Each leg of a walking toy is rocked by one of these, turning in a fork. Origin: shaft axis, at the toy's middle plane; distances outward.

- Shaft: steel, 3.5 mm, one flat 1.25 mm from the axis. The same piece is used at both ends, where the throws must point opposite ways; the flats lie on one side of the shaft.
- Inner neighbour ends at 5.6 mm; a retaining clip sits at 9.8 mm.
- Case wall: 6.1 to 7.6 mm, with a 6.2 mm hole in which the shaft's end must run.
- Fork: 7.8 to 9.8 mm, on a lever that pivots 21.8 mm away and must swing 8 degrees each way. Its slot will be cut 0.2 mm wider than the piece, 13 mm at most.
- Up to 154 N from the fork when a child pushes a foot; 58 rpm.
- 200,000 a year.

A swing of 8 degrees at 21.8 mm asks for a throw of 21.8 × sin 8° = 3 mm. The piece also has to be the shaft's bearing, so a 6 mm journal and the eccentric disc are moulded as one, in acetal, which runs on plastic with little grease.

The disc is 12.4 mm across. The journal reaches 3 + 3 = 6 mm from the disc's centre, so it stays just inside the disc's edge and the whole piece draws straight along the axis. The slot it needs, 12.6 mm, is within the fork's limit.

The disc is 2 mm thick, as wide as the fork. The journal is 2.2 mm long and passes right through the case wall.

The bore's flat lies square to the throw. Turned round for the other end of the shaft, the same piece then points the opposite way, and neither can be fitted wrongly. The fit on the shaft has 0.06 mm of play.

The model, in build123d:

```python
"""Eccentric."""

import math
from build123d import *

DRAFT = 1.0
LEAD_IN = 0.4
THROW = 3
ECCENTRIC_D = 12.4
JOURNAL_D = 6
CRANK_D, CRANK_FLAT = 3.5, 0.5  # the flats lie square to the throw, so each eccentric goes on one way only
JOURNAL_X, ROCKER_X = 5.6, (7.8, 9.8)


def tan(degrees):
    return math.tan(math.radians(degrees))


def on_x(h, a, b):
    return Vector(h, a, b)


def on_z(h, a, b):
    return Vector(a, b, h)


def normals(points):
    pairs = list(zip(points, [*points[1:], points[0]]))
    turn = math.copysign(1, sum(p[0] * q[1] - q[0] * p[1] for p, q in pairs))
    return [Vector(p[1] - q[1], q[0] - p[0]).normalized() * turn for p, q in pairs], turn


def inset(points, gaps):
    """The outline moved inward by a gap, or by one for each side."""
    gaps = gaps if isinstance(gaps, list) else [gaps] * len(points)
    inward, turn = normals(points)
    out = []
    for k, (a, b, *blend) in enumerate(points):
        m, n, gap = inward[k - 1], inward[k], (gaps[k - 1] + gaps[k]) / 2
        cross = m.cross(n).Z
        move = (m + n) * (gap / (1 + m.dot(n)))
        if abs(cross) > 0.7:
            move = Vector(gaps[k - 1] * n.Y - gaps[k] * m.Y, gaps[k] * m.X - gaps[k - 1] * n.X) / cross
        out.append((a + move.X, b + move.Y, *(r and max(r - gap * cross * turn / (1 + m.dot(n)), 0.2) for r in blend)))
    return out


def outline(points, h, on):
    spots, blends = [on(h, *p[:2]) for p in points], [p[2] if len(p) > 2 else 0 for p in points]

    def toward(k, j):
        way = spots[j] - spots[k]
        return spots[k] + way.normalized() * blends[k] * min(1, 0.94 * way.length / max(blends[k] + blends[j], 0.01))

    edges = []
    for k in range(len(points)):
        ahead = (k + 1) % len(points)
        if blends[k]:
            edges.append(Edge.make_bezier(toward(k, k - 1), spots[k], toward(k, ahead)))
        edges.append(Edge.make_line(toward(k, ahead), toward(ahead, k)))
    return Wire(edges)


def pad(points, root, tip, on=on_z, draft=DRAFT):
    """An outline drawn from root to tip, narrowing by the draft (widening, if that is negative)."""
    if not draft:
        return Solid.extrude(Face(outline(points, root, on)), on(tip, 0, 0) - on(root, 0, 0))
    return Solid.make_loft([outline(points, root, on), outline(inset(points, abs(tip - root) * tan(draft)), tip, on)], True)


def post(d, at, root, tip, on=on_z, draft=0):
    """A round pad."""
    place, length = Plane(on(root, *at), z_dir=on(tip, 0, 0) - on(root, 0, 0)).rotated((0, 0, 0)), abs(tip - root)
    place = Plane(place.origin, x_dir=place.x_dir * 0.8 + place.y_dir * 0.6, z_dir=place.z_dir)
    return Solid.make_cone(d / 2, d / 2 - length * tan(draft), length, place) if draft else Solid.make_cylinder(d / 2, length, place)


def turned(profile, plane, wall=0.0):
    """A profile of (radius, height, blend) revolved about the plane's normal; with a wall, the room inside it."""
    if wall:
        profile = inset(profile, [wall if p[0] or q[0] else 0 for p, q in zip(profile, [*profile[1:], profile[0]])])
        profile = [(r if r > 0.5 else 0, *rest) for r, *rest in profile]
    face = Face(outline(profile, 0, lambda h, a, b: plane.from_local_coords((a, h, b))))
    return Solid.revolve(face, 360, Axis(plane.origin, plane.z_dir))


def bore(d, at, mouth, end, on=on_z, draft=0, lead=LEAD_IN, before=0.3):
    """A hole with a lead-in at its mouth; it is d across at its end, and wider toward the mouth by the draft."""
    depth, place = abs(end - mouth), Plane(on(mouth, *at), z_dir=on(end, 0, 0) - on(mouth, 0, 0))
    r = d / 2 + depth * tan(draft)
    return turned([(0, -before), (r + lead, -before), (r + lead, 0), (r, lead), (d / 2, depth), (0, depth)], Plane(place.origin, x_dir=place.x_dir * 0.8 + place.y_dir * 0.6, z_dir=place.z_dir))


def flatted_bore(mouth, end, play):
    """A hole along z for the crank shaft, with a lead-in; its flat lies toward +y."""
    flat, way = CRANK_D / 2 - CRANK_FLAT + play / 2, math.copysign(1, end - mouth)
    land = [(flat + 0.3, mouth), (flat, mouth + way * 0.3), (flat, end + way), (5, end + way), (5, mouth - way), (flat + 0.3, mouth - way)]
    return bore(CRANK_D + play, (0, 0), mouth, end, lead=0.3) - pad(land, -5, 5, on_x, 0)


with BuildPart() as eccentric:
    add([post(ECCENTRIC_D, (THROW, 0), *ROCKER_X), post(JOURNAL_D, (0, 0), JOURNAL_X, ROCKER_X[0])])
    add(flatted_bore(JOURNAL_X, ROCKER_X[1] + 1, 0.06), mode=Mode.SUBTRACT)

result = eccentric.part
```
